This plate carries a mower's engine and encloses the cutter below. Datum: crankshaft axis, in the top face.

- Engine: 90 mm spigot, four M10 on a 254 mm circle, at 45 degrees.
- Cutter: 800 mm circle, edges 99 mm down.
- Alternator, 286 mm behind: four M8 on a 116 mm square. It drops in with its 82 mm pulley below, and must slide 19 mm forward and 25 mm back for the belt.
- Its cover: M6 at ±117 mm, 226 and 346 mm behind. Belt guard: pressed M6 nuts at ±117 mm, 50 mm ahead.
- Guide feet at ±325 mm: M12 10 mm behind, M10 90 mm either side of it.
- Lift lugs welded on at ±404 mm, 220 mm ahead and 263 mm behind.
- Rolled 4 mm strips will be welded under the front and rear edges, flush with them. The rear one is 100 mm deep and closes that end. The front one is 30 mm deep, and a rubber skirt bolted to it covers the rest.
- Tracks begin at ±480 mm.
- It must ride over mounds. 300 a year.

I fold the top and both side walls from one 4 mm S235 plate, so the sides need no welds and the lift lugs stand close to a stiff corner. It is 840 mm wide. That leaves 16 mm between blade tips and walls, and 60 mm to each track. The walls go down 104 mm, 5 mm past the blade edges.

Front and rear are arcs of 650 mm radius, so one roller setting serves both strips. The plate is 908 mm long, which leaves at least 46 mm between the cutter's circle and the strip at either end. Across its width the flat plate is the weak direction, and it relies on those strips for depth.

The alternator's opening is a slot 88 mm wide, so the pulley passes and can travel 44 mm; its four bolt slots have the same travel. All other holes are cut in the same laser run. The front lower corners of the walls are cut off as ramps, 50 mm long and 30 mm high, so they climb a mound and don't dig in.

The model, in CadQuery:

```python
"""Deck. Origin on the crankshaft, in the top face."""

import math
import cadquery as cq

PLATE = 4
CLEAR = {3: 3.4, 4: 4.5, 6: 6.6, 8: 9, 10: 11, 12: 13.5}  # clearance holes by thread
DECK_TOP, DECK_HALF, DECK_LOW, ENGINE_Y = 249, 420, 145, -100
RAMP = (50, 30)  # the side walls' front corners ride up on a mound
DECK_R = 650
DECK_FRONT = -558
DECK_REAR = 350
RIM_HALF = DECK_HALF - 2 * PLATE - 0.5
RIM_ANGLE = math.degrees(math.asin(RIM_HALF / DECK_R))
ENGINE_PCD, ENGINE_PILOT = 254, 90  # the engine's foot
DYNAMO_Y, DYNAMO_BOLTS, DYNAMO_HOLE = 186, 116, 88
DYNAMO_SLIDE = (-19, 25)  # forward to fit the belt, back to tighten it
COVER_BOLTS = (234, 120)
GUARD_BOLT_Y = -150
ROD_X = 325
ROD_Y = -90
FOOT_BOLTS = 180


def grid(du, dv, about=(0, 0)):
    """The corners of a rectangle of holes; two if one spacing is 0."""
    return sorted({(about[0] + i * du / 2, about[1] + j * dv / 2) for i in (-1, 1) for j in (-1, 1)})


COVER_SCREWS = grid(*COVER_BOLTS, (0, DYNAMO_Y - ENGINE_Y))  # they hold the belt's guard too
GUARD_SCREWS = grid(COVER_BOLTS[0], 0, (0, GUARD_BOLT_Y - ENGINE_Y))
CLINCH = {4: (5.4, 7.9, 2), 6: (8.7, 11, 4)}

w, low, rise = DECK_HALF, DECK_LOW - DECK_TOP, DECK_R * (1 - math.cos(math.radians(RIM_ANGLE)))
front, rear, slide_l = DECK_FRONT - ENGINE_Y, DECK_REAR - ENGINE_Y, DYNAMO_SLIDE[1] - DYNAMO_SLIDE[0]
middle, wall_l = (front + rear) / 2, rear - front - 2 * rise
dynamo = (0, DYNAMO_Y - ENGINE_Y + sum(DYNAMO_SLIDE) / 2)

# the folded sheet: top and side walls
inside = (
    cq.Workplane("XY")
    .box(2 * (w - PLATE), wall_l + 2, -low - PLATE)
    .edges("|Y and >Z")
    .fillet(PLATE)
    .translate((0, middle, (low - PLATE) / 2))
)
deck = (
    cq.Workplane("XY")
    .box(2 * w, wall_l, -low)
    .edges("|Y and >Z")
    .fillet(2 * PLATE)
    .translate((0, middle, low / 2))
    .cut(inside)
)

# the top's round front and rear
top = (
    cq.Workplane("XY")
    .moveTo(-RIM_HALF, front + rise)
    .threePointArc((0, front), (RIM_HALF, front + rise))
    .lineTo(RIM_HALF, rear - rise)
    .threePointArc((0, rear), (-RIM_HALF, rear - rise))
    .close()
    .extrude(-PLATE)
)
deck = deck.union(top)

holes = (
    cq.Workplane("XY")
    .circle(ENGINE_PILOT / 2 + 0.2)
    .polarArray(ENGINE_PCD / 2, 45, 360, 4)
    .circle(CLEAR[10] / 2)
    .pushPoints(grid(2 * ROD_X, 0, (0, ROD_Y - ENGINE_Y)))
    .circle(CLEAR[12] / 2)
    .pushPoints(grid(2 * ROD_X, FOOT_BOLTS, (0, ROD_Y - ENGINE_Y)))
    .circle(CLEAR[10] / 2)
    .pushPoints([dynamo])
    .slot2D(slide_l + DYNAMO_HOLE, DYNAMO_HOLE, 90)
    .pushPoints(grid(DYNAMO_BOLTS, DYNAMO_BOLTS, dynamo))
    .slot2D(slide_l + CLEAR[8], CLEAR[8], 90)
    .pushPoints(COVER_SCREWS)
    .circle(CLEAR[6] / 2)
    .pushPoints(GUARD_SCREWS)
    .circle(CLINCH[6][0] / 2)
    .extrude(2 * PLATE, both=True)
)
ramp = (
    cq.Workplane("YZ")
    .polyline([(front + rise, low), (front + rise + RAMP[0], low), (front + rise, low + RAMP[1])])
    .close()
    .extrude(w, both=True)
)

result = deck.cut(holes).cut(ramp)
```
